On a quadcopter's left side, between the arms, a cover must close the body, shield the upper edge of the battery slung beneath, and leave the service port open. Take x outward in mm from a plane 45 off the centreline, y from the motors' midpoint, and z from 11.5 below the belly plate: the belly's underside is at z 11.5 and its edge at x -0.2, with M3 nuts at (-4.5, ±10) that are screwed from below; the deck's underside is at z 34 and its edge at x 0.5; the arms stand 45 apart at x 0 and wider further out; the hull's side is at x 2.5 as far as y ±18 and falls back to about x 1 at y ±22; the battery's top is at z 8.5. The port's board, 23 wide in y and 1 thick, lies at z 28 and ends at x 1.5, and carries a USB-C socket that reaches z 32.2 and x 2.5, between two push buttons. The craft lands on rough ground, and 800 covers are made a year.

I print this cover in PA12, because lugs at right angles to a thin wall need no tool that way, and the material gives under a knock.

The wall is 2.5 thick, so its outer face is level with the USB socket's mouth and a plug can seat fully. It is 44 wide beside the body. Below the belly it narrows to 35 and reaches down 8.5 past the battery's top, with sloped lower corners. The outer face is planed off toward both ends, to run into the hull.

Two lugs, 10 square and 3 thick, reach under the belly. Their holes are countersunk from below, so the screw heads lie flush and the battery can rest on the lugs.

One window, 23.6 by 4.9, takes the board's end with 0.3 to spare at each side and gives access to socket and buttons together. It leaves a bridge only 1.1 high under the deck, which is the cover's weakest place.

The wall's top is at z 33.7, 0.3 short of the deck's underside. A wall of the full height, to z 34, has no play, so a print that comes out slightly tall jams under the deck before its lugs seat on the belly. The window's top is at z 32.6, which leaves the socket 0.4 above it.

CAD program (CadQuery, mm):

```python
"""Port guard."""

import cadquery as cq

SIDES = (1, -1)
BELLY_Z = 11.5
BELLY_T = 2.5
BOX_H = 20
FLOOR_Z = BELLY_Z + BELLY_T
DECK_Z = FLOOR_Z + BOX_H
GUARD_TOP = DECK_Z - 0.3  # play under the deck, so that the lugs seat on the belly
HULL = [(-203, 12.8), (-60, 30.2), (-18, 47.5), (18, 47.5), (79, 28.3), (127, 22)]  # y, half width
M3_SINK = 6.8
GUARD_X, GUARD_T, GUARD_HALF, GUARD_FOOT, LUG_T, GUARD_SCREW = 45, 2.5, 22, 17.5, 3, (40.5, 10)
SMALL_BOARD_T = 1
PORT_SIZE = (19, 23)
PORT_DROP = 5
PORT_Z = DECK_Z - PORT_DROP - SMALL_BOARD_T


def both_sides(points):
    """A closed outline from its half at positive x, in the sketch's own axes."""
    return [*points, *((-x, y) for x, y in reversed(points) if x)]


def make_side_guard():
    """Closes the box between the arms and reaches down beside the battery; x = 0 is its inner face."""
    x, y = GUARD_SCREW[0] - GUARD_X, GUARD_SCREW[1]
    guard = (
        cq.Workplane("YZ")
        .polyline(both_sides([(13, 0), (GUARD_FOOT, 4.5), (GUARD_FOOT, BELLY_Z), (GUARD_HALF, BELLY_Z), (GUARD_HALF, GUARD_TOP)]))
        .close()
        .extrude(GUARD_T)
        .edges("|X")
        .fillet(0.8)
    )
    for end in SIDES:
        guard = guard.cut(
            cq.Workplane("XY")
            .polyline([(GUARD_T, end * HULL[3][0]), (GUARD_T, end * (GUARD_HALF + 1)), (GUARD_T - 1.8, end * (GUARD_HALF + 1))])
            .close()
            .extrude(DECK_Z)
        )
    lugs = (
        cq.Workplane("XY", origin=(0, 0, BELLY_Z - LUG_T))
        .pushPoints([(x + 0.5, end * y) for end in SIDES])
        .rect(10, 10)
        .extrude(LUG_T)
        .edges("|Z")
        .fillet(1)
    )
    return (
        guard.union(lugs)
        .copyWorkplane(cq.Workplane("YX", origin=(0, 0, BELLY_Z - LUG_T)))
        .pushPoints([(end * y, x) for end in SIDES])
        .cskHole(2 * 1.7, M3_SINK, 90, depth=LUG_T)
    )


port = (
    cq.Workplane("YZ")
    .center(0, PORT_Z - 0.3 + 4.9 / 2)
    .rect(PORT_SIZE[1] + 0.6, 4.9)
    .extrude(GUARD_T)
    .edges("|X")
    .fillet(0.4)
)

result = make_side_guard().cut(port)
```
